Inside a small drone the battery slides in from the tail, under the main circuit board. This part guides the pack, shields board and wires from it, and supports the board. Datum: the bay's floor, at the middle of the seated pack's front end; mm, y toward the tail.

- Pack: 48.5 long, 19.4 wide, 10.2 high, its upper long edges cut at 45° by 1.8.
- Board: underside at 12.7, pressed down from above; support it near y 8, 25 and 43.
- Hull: inner walls 11.5 either side; below height 2.4 they lean in, to 10.7 at the floor. Ribs on them, 1.4 thick, reach in to 10 from the middle and end at height 3.4, at y 8 and 25.
- Wires 0.55 thick rise along the hull's walls between y 36.5 and 40, where these stay upright down to the floor.
- The battery plug comes down with the board; its pins reach y 4.1.
- Two snap hooks pass down the walls behind y 40.
- A latch in the floor presses the pack's tail up against the roof. Two ribs from above, 3 either side of the middle, come down to height 11.45 from y 47 on, to hold the roof's tail down.
- Fire-resistant; 30,000 a year.

It lies close to a lithium cell, so the material is flame-retardant ABS, moulded as an upside-down channel with walls of 1.05 mm.

The channel clears the pack by 0.15 mm each side and 0.2 mm above, close enough to steer it onto its pins. The upper corners are cut at 45° like the pack's, so a pack turned over does not enter. Toward the tail the side flanges rise and lead the pack in.

Notches in the sides sit over the hull's ribs. They carry the roof and fix it lengthwise, and the board and the two ribs above its tail hold it down, so it needs no screws. Directly above them four posts rise to the board at 12.7 mm, and two studs support its rear end.

Where the wires rise, about 0.6 mm remains between channel and hull, enough for a single row of 0.55 mm wires; elsewhere the channel's foot clears the leaning wall by 0.1 mm. A slot at the front lets the plug's pins come down with the board, and the rear sides are cut away for the hooks.

The model, in build123d:

```python
"""Bay roof. The bay's floor is at z 16.1, and the seated pack's front end at y -18."""

import functools
import math
from build123d import *

DRAFT = 1
WALL = 1.0
PLAY = 0.2  # between moulded faces that run or slip
BELLY_SEAM = 15.1  # underside of the bay's floor
FLOOR = BELLY_SEAM + WALL
WAIST = 12.55
BATTERY_Y = -18
BATTERY_W = 19.4
BATTERY_H = 10.2
BATTERY_Z = FLOOR + BATTERY_H / 2
CASE_KEY = 1.8  # the lid's long edges are chamfered, so the pack enters only the right way up
BAY_WALL, BAY_SIDE_PLAY, BAY_FOOT, BAY_SEAT, BAY_END, BAY_TONGUE = 1.05, 0.15, 17.2, 19.5, 22, 31.3
BAY_TOP = FLOOR + BATTERY_H + PLAY
BOARD_Z = 28.8
BOARD_POSTS, BOARD_STUDS = (-10, 7), [(side * 7.5, 25.3) for side in (1, -1)]


def both_sides(half):
    return [*half, *[(-x, y) for x, y in reversed(half) if x]]


def outline(points, inset=0):
    anticlockwise = sum(a[0] * b[1] - a[1] * b[0] for a, b in zip(points, [*points[1:], points[0]])) > 0
    with BuildSketch() as plan:
        Polygon(*(points if anticlockwise else points[::-1]), align=None)
        if inset:
            offset(amount=-inset, kind=Kind.INTERSECTION)
    return plan.sketch


def drafted(plan, z0, z1, draft=DRAFT):
    """The plan at z0, extruded up or down to z1 and narrowing on the way."""
    with BuildPart() as block:
        extrude(plan, amount=abs(z1 - z0), dir=(0, 0, 1), taper=draft)
    return Pos(0, 0, z0) * (block.part if z1 > z0 else block.part.mirror(Plane.XY))


def pin(d, z0, z1, at=(0, 0), draft=DRAFT):
    """A boss or a core pin of diameter d at z0, narrowing toward z1."""
    height, foot = abs(z1 - z0), Plane((*at, z0), x_dir=(1, 0, 0), z_dir=(0, 0, z1 - z0))
    if not draft:
        return Solid.make_cylinder(d / 2, height, foot)
    return Solid.make_cone(d / 2, d / 2 - height * math.tan(math.radians(draft)), height, foot)


def pad(x0, x1, y0, y1, z0, z1, draft=DRAFT):
    """A rectangular rib or pocket, narrowing from z0 toward z1."""
    return drafted(outline([(x0, y0), (x1, y0), (x1, y1), (x0, y1)]), z0, z1, draft)


def profile(points, plane, length):
    """A polygon on a plane, extruded by half the length to each side."""
    with BuildPart() as bar:
        with BuildSketch(plane):
            Polygon(*points, align=None)
        extrude(amount=length / 2, both=True)
    return bar.part


def pair(part):
    return [part, part.mirror(Plane.YZ)]


def bay_section(out=0):
    """The left half of the tunnel, or of a line so far outside it, as x and z."""
    lean, top = math.tan(math.radians(DRAFT)), BAY_TOP + out
    side, corner = BATTERY_W / 2 + BAY_SIDE_PLAY + out, BATTERY_W / 2 + FLOOR + BATTERY_H - CASE_KEY + math.sqrt(2) * (PLAY + out)
    knee = (corner - side - BATTERY_Z * lean) / (1 - lean)
    return [(side + (BATTERY_Z - BAY_FOOT) * lean, BAY_FOOT), (corner - knee, knee), (corner - top, top)]


def under_tongue(lift=0):
    """The tongue's flanges rise toward the mouth, and lead the pack in."""
    low = BAY_TOP - 1.2 + lift
    side = [(BAY_END + 0.4, FLOOR), (BAY_END, low), (BAY_TONGUE - 4, low), (BAY_TONGUE + 1, BAY_TOP + lift), (BAY_TONGUE + 1, FLOOR)]
    return profile(side, Plane.YZ, 2 * WAIST)


@functools.cache
def make_bay_roof():
    """It guides the battery onto its plug, keeps it off the board and the rear wires, and carries the board."""
    half, top = BATTERY_W / 2, BAY_TOP + BAY_WALL
    with BuildPart() as roof:
        add(profile(both_sides(bay_section(BAY_WALL)), Plane.XZ, 100))
        add(pad(-WAIST, WAIST, BATTERY_Y - 0.1, BAY_TONGUE + 0.1, FLOOR, BOARD_Z, 0.5), mode=Mode.INTERSECT)
        add([post for y in BOARD_POSTS for post in pair(pad(half - 0.2, WAIST - WALL - 0.05, y - 0.9, y + 0.9, BAY_SEAT, BOARD_Z, 2))])
        add([pin(1.5, top - 0.2, BOARD_Z, at) for at in BOARD_STUDS])
        add([profile(both_sides(bay_section()), Plane.XZ, 100), under_tongue()], mode=Mode.SUBTRACT)
        add(pair(pad(half, WAIST + 1, BAY_END - 0.05, 40, BOARD_Z, BAY_TOP - 1.3)), mode=Mode.SUBTRACT)  # room for the snap hooks
        add([pad(-WAIST, WAIST, y - 0.85, y + 0.85, BAY_FOOT, BAY_SEAT) for y in BOARD_POSTS], mode=Mode.SUBTRACT)
        add(pad(-2.8, 2.8, BATTERY_Y - 1, BATTERY_Y + 4.6, top, BAY_TOP), mode=Mode.SUBTRACT)  # the plug's pins come down through here
    return roof.part


result = make_bay_roof()
```
